A forearm's roll shaft may turn 170° each way. It needs one mechanical stop that serves both directions and meets it about 1° later.

Zero is the roll axis. Two hardened pins of 4 mm stand in the shaft, 8 mm apart along it, and reach to 30.5 mm radius; the shaft itself has 24.5 mm. At mid-range they point away from the stop. The housing's top is 40 mm above the axis. It has a pocket 24 mm along the shaft, 60 across and 10 deep, with a polyurethane block 21 mm long glued in at each side. Below it an opening 24 × 28 mm leads to the shaft. The lid above has a recess 31 mm along, 54 across and 4.2 deep.

In a run-away the pins push with up to 50 N m, and the blocks must take the blow. The part has to come out when the lid is off. Quantity: 150 a year.

Pins that go almost all the way round can share one tooth, if the tooth is narrow. Pin and tooth are each 4 mm wide, so their centres are 4 mm apart at contact. At the tooth's tip, 25.2 mm from the axis, that is 9°, and the shaft stops at 171° on either side.

The tooth is 16 mm long, to catch both pins. Above it a paddle of 23.6 × 18 mm fills the gap between the two blocks and pushes on one or the other. A top plate of 30 × 40 × 4 mm rests on the housing and slides up to 7 mm each way in the lid's recess, which also holds it down. Nothing is screwed, so it lifts out.

The pins lean 9° as they arrive, so they first bear on the tooth's tip. The block yields, and they have swung past upright and bear nearer the root before the torque peaks. Even if all 50 N m came at the tip, 25.2 mm from the axis, that would be 2.0 kN, 6.1 mm below the tooth's root: 1,984 × 6.1 / (16 × 4² / 6) = 284 N/mm², with the pins' hard edges on top. So it is milled from quenched and tempered 42CrMo4 flat bar.

CAD program (CadQuery, mm):

```python
"""Stop slider. The stop of axis 4. The roll shaft's pins push its tooth against a buffer, which takes 6 J at 50 N m. z = 0 is the housing's top, 40 above the roll axis; x runs along the shaft."""

import cadquery as cq

BODY_HALF = 40
ROLL_STOP_TIPS = (25.2, 30.5)
SLIDER_PADDLE = (24, 18)
SLIDER_TOOTH = (16, 4)
SLIDER_PLATE = (30, 40, 4)


def pad(w, h, r, low, high):
    return (
        cq.Workplane("XY", origin=(0, 0, low))
        .box(w, h, high - low, centered=(True, True, False))
        .edges("|Z")
        .fillet(r)
    )


(long, wide, thick), paddle = SLIDER_PLATE, ROLL_STOP_TIPS[1] + 0.8 - BODY_HALF
slider = (
    pad(long, wide, 7, 0, thick)
    .union(pad(SLIDER_PADDLE[0] - 0.4, SLIDER_PADDLE[1], 1, paddle, 0))
    .union(pad(*SLIDER_TOOTH, 0.5, ROLL_STOP_TIPS[0] - BODY_HALF, paddle))
)

result = slider
```
